Seven robot leads come out of a cast wall through a rounded hole, 66.5 mm across at its mouth, and turn at once to run forward along the wall in a 40 mm sleeve. A bracket has to cover that turn, tie the leads there and hold the sleeve's start. Its datum is the midpoint between two M8 threads in the wall, 44 mm apart one above the other: the hole's centre is 90 mm forward of it, and the sleeve's saddle, with two M4 screws 66 mm apart, belongs 150 mm forward. The harness may pull with 200 N as the arm moves; 300 are needed a year, in a dusty hall.

The leads need room to turn between wall and bracket, so this is a strip that steps away from the wall: 4.76 mm S235, laser-cut and folded twice to a joggle.

The foot lies flat on the wall under two M8 screws. A ramp then rises to 47 mm, over the hole. With the saddle on the inner face, the 40 mm sleeve runs between sheet and wall, 7 mm clear of the casting and shielded from outside. The strip is 84 mm wide, which covers the saddle's feet.

Four 6 mm holes in the ramp take two cable ties, which hold the leads where they turn. The saddle's M4 threads are cut straight into the sheet. A 200 N pull at the saddle bends the foot at its screw holes with 30 N m, about 120 MPa against 235. The part is tumbled and powder-coated.

The model, in build123d:

```python
"""Harness guard."""

from collections import namedtuple
from build123d import *

DRAFT = 1.5
LEAD_IN = 0.8
CORD, GROOVE_WIDE, GROOVE_DEEP = 3, 3.97, 2.3
PITCH = {3: 0.5, 4: 0.7, 5: 0.8, 6: 1, 8: 1.25, 10: 1.5, 12: 1.75, 16: 2, 20: 2.5}
TAP_DRILL = {3: 2.5, 4: 3.3, 5: 4.2, 6: 5, 8: 6.8, 10: 8.5, 12: 10.2, 16: 14, 20: 17.5}
CLEAR = {3: 3.4, 4: 4.5, 5: 5.5, 6: 6.6, 8: 9, 10: 11, 12: 13.5, 16: 17.5, 20: 22}
SADDLE_SCREW = 4
SADDLE_SCREWS = 33
X, Y, Z = Vector(1, 0, 0), Vector(0, 1, 0), Vector(0, 0, 1)
SUBTRACT = Mode.SUBTRACT


def outline(nodes):
    """A face through corners (x, y), rounded corners (x, y, radius) and arcs ("via", x, y)."""
    points = [node[1:] if node[0] == "via" else node[:2] for node in nodes]
    if sum(a[0] * b[1] - a[1] * b[0] for a, b in zip(points, points[1:] + points[:1])) < 0:
        nodes = nodes[::-1]
    edges, count = [], len(nodes)
    for k, node in enumerate(nodes):
        after = nodes[(k + 1) % count]
        if node[0] == "via":
            edges.append(Edge.make_three_point_arc(nodes[k - 1][:2], node[1:], after[:2]))
        elif after[0] != "via":
            edges.append(Edge.make_line(node[:2], after[:2]))
    face = Face(Wire(edges))
    for x, y, radius in (node for node in nodes if len(node) == 3 and node[0] != "via"):
        face = face.fillet_2d(radius, [face.vertices().sort_by_distance((x, y, 0))[0]])
    return face


def slab(face, z0, z1, edge=0, draft=DRAFT, on=Plane.XY):
    """The face drawn from z0 to z1 of a plane; it narrows by the draft, and its far edge is rounded."""
    high = Z * abs(z1 - z0)
    solid = Solid.extrude_taper(face, high, draft) if draft else Solid.extrude(face, high)
    if edge:
        solid = solid.fillet(edge, solid.faces().filter_by(Axis.Z).sort_by(Axis.Z)[-1].edges())
    return (solid if z1 > z0 else solid.mirror(Plane.XY)).moved(on.location * Pos(0, 0, z0))


def facing(at, way):
    """The place at a point whose z runs along a direction."""
    return Plane(origin=at, z_dir=way, x_dir=X if abs(Vector(way).normalized().X) < 0.9 else Y).location


def spun(profile, at=(0, 0, 0), way=Z):
    """A profile of (radius, height) nodes, revolved."""
    return Solid.revolve(outline(profile).moved(Rot(90, 0, 0)), 360, Axis.Z).moved(facing(at, way))


def block(x0, y0, z0, x1, y1, z1):
    return Solid.make_box(abs(x1 - x0), abs(y1 - y0), abs(z1 - z0), Plane((min(x0, x1), min(y0, y1), min(z0, z1))))


Holes = namedtuple("Holes", "points into d deep kind sink fine cone", defaults=("plain", None, None, None))
Seat = namedtuple("Seat", "at up d deep cored fit", defaults=(0, False))
Flat = namedtuple("Flat", "at up long wide deep")
Groove = namedtuple("Groove", "at up bore")


def tapped(points, into, size, deep, through=False):
    return Holes([Vector(p) for p in points], into, size, deep, "tapped through" if through else "tapped")


def drilled(points, into, d, deep, sink=None):
    return Holes([Vector(p) for p in points], into, d, deep, "plain", sink)


def ring(bore, outer, z0, z1):
    return spun([(bore / 2, z0), (outer / 2, z0), (outer / 2, z1), (bore / 2, z1)])


def tap_drill(holes):
    return holes.d - holes.fine if holes.fine else TAP_DRILL[holes.d]


def pilot_depth(holes):
    return holes.deep + 3 * (holes.fine or PITCH[holes.d]) * (holes.kind == "tapped") if "tapped" in holes.kind else holes.deep


def cut(features):
    """Takes a table of seats, flats, grooves and holes out of the piece that is being built. Threads are plain."""
    tools = []
    for f in features.values():
        if isinstance(f, Seat):
            r, lead = f.d / 2, LEAD_IN * f.fit
            mouth = [(r, f.deep - lead), (r + lead, f.deep)] if lead else [(r, f.deep)]
            tools.append(spun([(0, 0), (r, 0), *mouth, (0, f.deep)], f.at, f.up))
        elif isinstance(f, Flat):
            tools.append(block(-f.long / 2, -f.wide / 2, 0, f.long / 2, f.wide / 2, f.deep).moved(facing(f.at, f.up)))
        elif isinstance(f, Groove):
            tools.append(ring(f.bore + CORD - GROOVE_WIDE, f.bore + CORD + GROOVE_WIDE, -GROOVE_DEEP, 0).moved(facing(f.at, f.up)))
        else:
            steps = [(f.sink[0] / 2, -2), (f.sink[0] / 2, f.sink[1]), (f.d / 2, f.sink[1])] if f.sink else [(f.cone / 2, 0), (f.d / 2, (f.cone - f.d) / 2)] if f.cone else [(f.d / 2, 0)]
            steps += [(f.d / 2, f.deep)] + [(tap_drill(f) / 2, z) for z in (f.deep, pilot_depth(f))] if f.kind == "tapped" else [(f.d / 2, f.deep)]
            tools += [spun([(0, steps[0][1]), *steps, (0, steps[-1][1])], p, f.into) for p in f.points]
    add(tools, mode=SUBTRACT)


SHEET = 4.76


def bent(path, thick, radius, z0, z1):
    """A strip along a polyline of its middle, bent round an inside radius, from z0 to z1."""
    sides = ([], [])
    for k, p in enumerate(map(Vector, path)):
        ways = [(Vector(b) - Vector(a)).normalized() for a, b in zip(path[max(k - 1, 0):k + 1], path[max(k, 1):k + 2])]
        normal = sum((Vector(-w.Y, w.X) for w in ways), Vector()).normalized()
        turn = ways[0].cross(ways[-1]).Z
        for s, nodes in zip((1, -1), sides):
            at = p + normal * (s * thick / 2 / normal.dot(Vector(-ways[0].Y, ways[0].X)))
            nodes.append((at.X, at.Y, radius + thick * (s * turn < 0)) if abs(turn) > 1e-9 else (at.X, at.Y))
    return slab(outline(sides[0] + sides[1][::-1]), z0, z1, 0, 0)


Bent = namedtuple("Bent", "path thick z0 z1 holes slot", defaults=(None,))
BEND_R, SHEET_CORNER, GUARD_RISE, GUARD_SADDLE = 5, 8, 47, -150
GUARD_RAMP = Vector(-42, SHEET / 2), Vector(-92, GUARD_RISE + SHEET / 2)
RAMP_UP = (GUARD_RAMP[1] - GUARD_RAMP[0]).normalized()
GUARD = Bent([(18, SHEET / 2), *[(p.X, p.Y) for p in GUARD_RAMP], (-168, GUARD_RISE + SHEET / 2)], SHEET, -42, 42,
             {"screws": drilled([(0, 0, z) for z in (-22, 22)], Y, CLEAR[8], SHEET), "saddle": tapped([(GUARD_SADDLE, GUARD_RISE, s * SADDLE_SCREWS) for s in (-1, 1)], Y, SADDLE_SCREW, SHEET, True),
              "ties": drilled([GUARD_RAMP[0] + RAMP_UP * along - RAMP_UP.cross(Z) * SHEET / 2 + Z * z for along in (25, 43) for z in (-18, 18)], RAMP_UP.cross(Z), 6, SHEET)})
piece = GUARD

with BuildPart() as part:
    add(bent(piece.path, piece.thick, BEND_R, piece.z0, piece.z1))
    fillet([part.edges().sort_by_distance((*end, z))[0] for end in (piece.path[0], piece.path[-1]) for z in (piece.z0, piece.z1)], SHEET_CORNER)
    cut(piece.holes)
    if piece.slot:
        hole, half = piece.holes[piece.slot[0]].points[0], piece.slot[1] / 2
        add(block(hole.X, hole.Y, hole.Z - half, piece.path[-1][0], hole.Y - piece.thick, hole.Z + half), mode=SUBTRACT)

result = part.part
```
